This black frame closes the front of a portable radio and carries its receiver. Positions are (u, v) from its middle; depths run back from its front face, in mm.

- Case: mouth 234.4 x 127.4, corner radius 3, with a pocket 10 long and 0.5 deep for this frame's gate at the middle of its lower side; ribs at depth 3, every 36 along top and bottom; 2.9 tapping screws through lugs at depth 12, at (±112, -59), (-31, -59), (±112, 45), (-31, 59).
- Panels, 112.6 high: grille 128.1 wide at u -45.75 on 0.5 cloth, with 6 x 0.4 tabs 32 either side of its middle, top and bottom; dial 49.6 at 44.5, its gate up to 0.5 proud at the middle of its lower edge; control plate 39.1 at 90.25.
- Speaker: Ø90 behind the grille's middle; clamp screws at radius 48.5, at 90, 210 and 330°, depth 11.5.
- Chassis: depth 16, screws at u 13 and 99, v -51.5 and 24.
- Pointer: 66 travel about v 6, seen at u 39 and 50.
- Shafts: Ø6 at u 90.25, v 0 and ±35.
- Load: 30 N thumb on the lower edge.
- 50,000 a year.

One piece has to locate three panels, a speaker and a chassis, so I mould it in ABS, where recesses and bosses cost nothing extra. It parts behind the bead.

The outside is 234 x 127 mm, 0.2 clear of the case all round. A 4 mm bead protects the panels, which sit in recesses 1 mm deep with 1 mm dividers between them. The floor is 2 mm thick.

Behind it a 1.2 mm skirt reaches depth 11 and ties the outer screw bosses together. Between case ribs the thumb gives 30 x 36 / 4 = 270 N mm; the skirt alone would see 32 MPa, and floor and rim help it. Two more ribs stand beside the speaker.

Sound passes ten slots 5.5 wide inside an 80 mm circle, with a 3 mm bridge across. The pointer shows through two slots of 3 x 75, and the shafts have 8 mm holes. Bosses are cored to 2.36 mm. The clamp screws' cores run through the floor, because their tips reach into it; the grille hides them.

The model, in CadQuery:

```python
"""Front frame."""

from math import cos, radians, sin
import cadquery as cq

CORNER = 5
SKIN = 2
DRAFT = 0.5
LUG = 12
FRAME_SCREWS = [(u, -59) for u in (-112, -31, 112)] + [(-112, 45), (-31, 59), (112, 45)]
RIB = 1.2
PILOT = 2.3
BOSS = 6.5
GATE_ROOM, VESTIGE = 10, 0.5  # length and depth of a pocket that faces a neighbour's gate
FRAME_W, FRAME_H, BEAD = 234, 127, 4
OPEN_W, OPEN_H, PLAY = 220, 113, 0.2
LAND, FLOOR, RIM_BACK = 1.5, 2.5, 3  # depths
FRAME_BACK, SKIRT = FLOOR + SKIN, 11
DIAL_U = 44.5
DIAL_W = 50
DIVIDER = 1
GRILLE_W = OPEN_W / 2 + DIAL_U - DIAL_W / 2 - DIVIDER
GRILLE_U = (GRILLE_W - OPEN_W) / 2
PLATE_W = OPEN_W / 2 - DIAL_U - DIAL_W / 2 - DIVIDER
KNOB_U = (OPEN_W - PLATE_W) / 2
KNOB_PITCH = 35
SHAFT_HOLE = 8
KNOBS = [(KNOB_U, k * KNOB_PITCH) for k in (1, 0, -1)]
GRILLE = (GRILLE_W - 2 * PLAY, OPEN_H - 2 * PLAY)
GRILLE_T = 0.4
TAB_U = 32
TAB_W = 6
TAB_SLOT = 1.2
TAB_V = GRILLE[1] / 2 + 1.5 * GRILLE_T
SLOT_V, SLOT_L, SLOT_W, SLOT_GAP = 6, 75, 3, 11
SPEAKER_D = 90
SPEAKER_SEAT = 6.5
SPEAKER_RIM = 5
CLAMP_R = 48.5
CLAMP_ANGLES = (90, 210, 330)
CHASSIS = 16
CHASSIS_SCREWS = [(u, v) for v in (-51.5, 24) for u in (13, 99)]


def level(depth):
    """A workplane at that depth."""
    return cq.Workplane("XY", origin=(0, 0, -depth))


def rounded(width, height, radius):
    """A rectangle with rounded corners."""
    return cq.Sketch().rect(width, height).vertices().fillet(radius)


frame = level(RIM_BACK).placeSketch(rounded(FRAME_W, FRAME_H, CORNER - 2 - PLAY)).extrude(RIM_BACK)
pocket = level(0).placeSketch(rounded(FRAME_W - 2 * BEAD, FRAME_H - 2 * BEAD, 0.5)).extrude(-LAND)
frame = frame.cut(pocket).edges(">Z").fillet(1.4)

# a skirt ties the screw bosses, and a rib stands on each side of the speaker
skirt = (
    level(RIM_BACK)
    .placeSketch(rounded(FRAME_W - 2 * BEAD, FRAME_H - 2 * BEAD, 2))
    .extrude(RIM_BACK - SKIRT, taper=DRAFT)
)
bays = (
    cq.Sketch()
    .rect(FRAME_W - 2 * (BEAD + RIB), FRAME_H - 2 * (BEAD + RIB))
    .push([(GRILLE_U + side * (SPEAKER_D + 6) / 2, 0) for side in (-1, 1)])
    .rect(RIB, FRAME_H, mode="s")
    .reset()
    .vertices()
    .fillet(1)
)
frame = frame.union(skirt).cut(
    level(FRAME_BACK).placeSketch(bays).extrude(FRAME_BACK - SKIRT, taper=-DRAFT)
)

# slots for the grille's tabs
tab_slots = (
    level(FLOOR)
    .center(GRILLE_U, 0)
    .rarray(2 * TAB_U, 2 * TAB_V + GRILLE_T + 0.1 - TAB_SLOT, 2, 2)
    .box(TAB_W + 3 * PLAY, TAB_SLOT, 2 * SKIN)
)
frame = frame.cut(tab_slots)

# recesses of grille, dial and control plate
for u, width in ((GRILLE_U, GRILLE_W), (DIAL_U, DIAL_W), (KNOB_U, PLATE_W)):
    frame = frame.cut(level(LAND).center(u, 0).rect(width, OPEN_H).extrude(LAND - FLOOR))
# room for the dial's gate
frame = frame.cut(
    level(LAND).center(DIAL_U, -OPEN_H / 2).slot2D(GATE_ROOM, 2 * VESTIGE).extrude(LAND - FLOOR)
)

# sound slots
speaker = level(FLOOR).center(GRILLE_U, 0)
sound_slots = (
    speaker.rarray(8, 1, 10, 1)
    .rect(5.5, SPEAKER_D)
    .extrude(-SKIN)
    .intersect(speaker.circle(SPEAKER_D / 2 - 5).extrude(-SKIN))
    .cut(speaker.rect(SPEAKER_D, 3).extrude(-SKIN))
)
dial_slots = (
    level(FLOOR)
    .center(DIAL_U, SLOT_V)
    .rarray(SLOT_GAP, 1, 2, 1)
    .rect(SLOT_W, SLOT_L)
    .extrude(-SKIN)
    .edges("|Z")
    .fillet(0.5)
)
shaft_holes = level(FLOOR).pushPoints(KNOBS).circle(SHAFT_HOLE / 2).extrude(-SKIN)
frame = frame.cut(sound_slots).cut(dial_slots).cut(shaft_holes)

clamps = [(GRILLE_U + CLAMP_R * cos(radians(a)), CLAMP_R * sin(radians(a))) for a in CLAMP_ANGLES]
for places, end, bottom in (
    (FRAME_SCREWS, LUG, FRAME_BACK - 0.5),
    (CHASSIS_SCREWS, CHASSIS, FRAME_BACK),
    (clamps, SPEAKER_SEAT + SPEAKER_RIM, FLOOR),
):  # screw bosses
    bosses = level(RIM_BACK).pushPoints(places).circle(BOSS / 2).extrude(RIM_BACK - end, taper=1)
    pilots = level(end).pushPoints(places).circle(PILOT / 2 + 0.03).extrude(end - bottom, taper=DRAFT)
    frame = frame.union(bosses).cut(pilots)

result = frame
```
